Pressing a centrifuge rotor's release button moves this rod 9 mm down the axis, where it must push two pawl teeth apart by at least 4.5 mm each. Taking heights from the rotor's foot, the teeth meet on the axis at 36 mm inside a 12 mm opening; the rod runs through an 11.5 mm passage from 42 to 54 mm, then a 7.8 mm hole from 57 to 100 mm whose lower face stops its return, and joins the button in a 7 mm socket from 124 to 128 mm with an M5 thread above it to 139 mm. The thumb gives up to 44 N, the pawls resist with 10 N, and a spring of 8 mm inside diameter surrounds the upper part; it is autoclaved at 121 °C, and 2,000 are made a year.

Travel and spread set the tip. A cone at 30° from the axis, growing from 0.8 to 11.11 mm diameter, spreads each tooth by 5.15 mm and uses 8.9 of the 9 mm. At 20° the full stroke would give only 9 × tan 20° = 3.3 mm, and the pawls would stay locked.

The teeth slide on the cone at every release, so the rod is stainless 420 with a hardened tip. It is turned from bright bar, whose own 11.11 mm surface runs in the passage.

At 57 mm the rod steps down to a 6.97 mm stem. This shoulder is the upward stop, and the stem fits the button's socket with 0.03 mm of play, so the socket centres it and the M5 thread only holds. A relief lets the thread run out. Two flats, 7 mm apart, take a spanner while the button is screwed on.

CAD program (CadQuery, mm):

```python
"""Release rod."""

from math import radians, tan
import cadquery as cq

neck_z = 78
spigot_l = 21
rod_d, rod_tip_d, rod_tip_z, rod_angle = 11.11, 0.8, 36, 30  # the cone spreads each pawl by 5.15
stem_d, socket_l, flats_l, fit_play = 7, 4, 7, 0.03  # the stem is centred in the button
rod_thread = 5
rod_thread_l = 9
rod_relief = (3.8, 2)
spring_z = 124


def slope(angle):
    return tan(radians(angle))


spigot_z = neck_z - spigot_l
stem_r, stem_top = (stem_d - fit_play) / 2, spring_z + socket_l
rod_top = stem_top + rod_thread_l
rod_tip = [(rod_tip_d / 2, rod_tip_z), (rod_d / 2, rod_tip_z + (rod_d - rod_tip_d) / 2 / slope(rod_angle))]

r, (neck, neck_w) = rod_thread / 2, rod_relief
thread = [(neck / 2, stem_top), (neck / 2, stem_top + neck_w), (r, stem_top + neck_w), (r, rod_top - 0.6), (r - 0.6, rod_top)]
rod = (
    cq.Workplane("XZ")
    .polyline([(0, rod_tip_z), *rod_tip, (rod_d / 2, spigot_z), (stem_r, spigot_z), (stem_r, stem_top), *thread, (0, rod_top)])
    .close()
    .revolve(360, (0, 0, 0), (0, 1, 0))
)

# spanner flats
flats = (
    cq.Workplane("XY", origin=(0, 0, spigot_z))
    .rarray(1, stem_d + rod_d, 1, 2)
    .rect(rod_d, rod_d)
    .extrude(-flats_l)
)

result = rod.cut(flats)
```
